This part carries a robot joint's torque, up to 170 N m, from its gear to the next arm section. Heights are from the joint's output face, positive toward the gear. The gear's output ring is 85 mm across, seats at z = 6 and lets sixteen M4 screws through on a 77 mm circle, into threads that start at z = 16; the joint's housing turns close by, from z = 2 outward of 110 mm. A wear ring of 111.2 mm bore lies under the housing, from z = 0 to 1.6. The next section has a contact face at z = -5 and an 88 mm bore, 2.5 mm deep, with a 4.1 mm hole on an 81 mm circle for a 4 mm dowel that is pressed into this flange. A clamp pulls there with 30 kN on a 20° cone between 94.5 and 98 mm diameter. In the middle sit a fixed 20 mm cable tube and a 25 x 32 x 4 shaft seal, and a 68 x 1 O-ring must keep the gear's grease in. 60 a year.

The clamp sets the material. Its 30 kN on the cone between 94.5 and 98 mm is 57 MPa of pressure on a rib only 2 mm thick at the rim. 6061-T6, which yields near 275 MPa, would carry that too, but the clamp slides over the cone under load whenever it is tightened, so I choose the harder 7075-T6.

Toward the next section, an 87.92 mm pilot, 2.2 mm long, centres the flange without touching the bore's floor. Toward the gear, a skirt bored 85 mm centres the output ring, whose face squeezes the O-ring in a 0.75 mm deep recess. The shaft seal gets a 32 mm seat, and the tube a 20 mm bore 4.25 mm long.

Sixteen M4 screws at about 3 kN each hold 16 × 3,000 × 0.15 × 0.0385 = 277 N m by friction. Their heads sink below the pilot's end. A 111 mm collar, 1.5 mm thick, centres the wear ring and stays clear of the turning housing. The flange is turned, then drilled and reamed in one set-up.

The part in CadQuery (millimetres):

```python
"""Large output flange."""

import math
import cadquery as cq

CLEAR = 4.5  # M4
SLIP = 0.04
LEAD = 0.5
EDGE = 0.3

# the port and its clamp
BORE, RECESS = 88, 66
CLAMP_FACE, RIB, NECK, FLANGE_RIB, FLANK, PILOT = -5, 98, 93, 2, 20, 2.2
PIN, PIN_OUT, PIN_CIRCLE = (4, 10), 4, 81
COLLAR = 1.5

# the joint
COLLAR_D, FLOOR, TUBE = 111, -3, 20
GEAR_D, SPLINE_D, SPLINE_FACE, O_RING = 110, 85, 6, 68
OUT_CIRCLE, OUT_SCREWS, HEAD = 77, 16, 7.5
LIP, SEAL_W = 32, 4
ORING_CORD, ORING_SEAT = 1, 0.75

PILOT_END = CLAMP_FACE - PILOT


def flank_z(d):
    """The coned back of a flange's rib, at a diameter."""
    return CLAMP_FACE + FLANGE_RIB + (RIB - d) / 2 * math.tan(math.radians(FLANK))


# Its skirt centres on the circular spline, whose face squeezes the O-ring; the shaft seal and the cable tube sit in its middle.
face, ring = SPLINE_FACE, O_RING + 2 * ORING_CORD
spigot = BORE - 2 * SLIP
seal_top = face - ORING_SEAT
nose_seal_z = seal_top - SEAL_W  # the floor of the front shaft seal's seat

# (diameter, z) corners of the half section
profile = [
    (TUBE, FLOOR + EDGE), (TUBE + 2 * EDGE, FLOOR),
    (RECESS, FLOOR),
    (RECESS, PILOT_END + LEAD), (RECESS + 2 * LEAD, PILOT_END),
    (spigot - 2 * EDGE, PILOT_END), (spigot, PILOT_END + EDGE),
    (spigot, CLAMP_FACE), (RIB, CLAMP_FACE),
    (RIB, flank_z(RIB)), (NECK, flank_z(NECK)), (NECK, 0),
    (COLLAR_D, 0), (COLLAR_D, COLLAR), (GEAR_D - 2, COLLAR), (GEAR_D - 2, face - 2),
    (SPLINE_D + 6, face - 2), (SPLINE_D + 6, face + 3),
    (SPLINE_D + 2 * LEAD, face + 3), (SPLINE_D, face + 3 - LEAD),
    (SPLINE_D, face), (ring, face), (ring, seal_top),
    (LIP + 2 * EDGE, seal_top), (LIP, seal_top - EDGE),
    (LIP, nose_seal_z), (TUBE, nose_seal_z),
]

piece = (
    cq.Workplane("XZ")
    .polyline([(d / 2, z) for d, z in profile])
    .close()
    .revolve(360, (0, 0), (0, 1))
)

# screw holes, with room for the heads
piece = (
    piece.copyWorkplane(cq.Workplane("XY", origin=(0, 0, PILOT_END)))
    .polarArray(OUT_CIRCLE / 2, 0, 360, OUT_SCREWS)
    .circle(HEAD / 2)
    .cutBlind(FLOOR - PILOT_END)
    .polarArray(OUT_CIRCLE / 2, 0, 360, OUT_SCREWS)
    .circle(CLEAR / 2)
    .cutBlind(face - PILOT_END)
)

# The dowel that clocks a large port stands between two of the output flange's screws.
pin_r = PIN[0] / 2
pin_end = PILOT_END + PIN[1] - PIN_OUT + 1
pin_hole = (
    cq.Workplane("XZ")
    .polyline([(0, PILOT_END - 0.2), (pin_r, PILOT_END - 0.2), (pin_r, pin_end), (0, pin_end + 0.6 * pin_r)])
    .close()
    .revolve(360, (0, 0), (0, 1))
    .translate((PIN_CIRCLE / 2, 0, 0))
    .rotate((0, 0, 0), (0, 0, 1), 90 + 180 / OUT_SCREWS)
)

result = piece.cut(pin_hole)
```
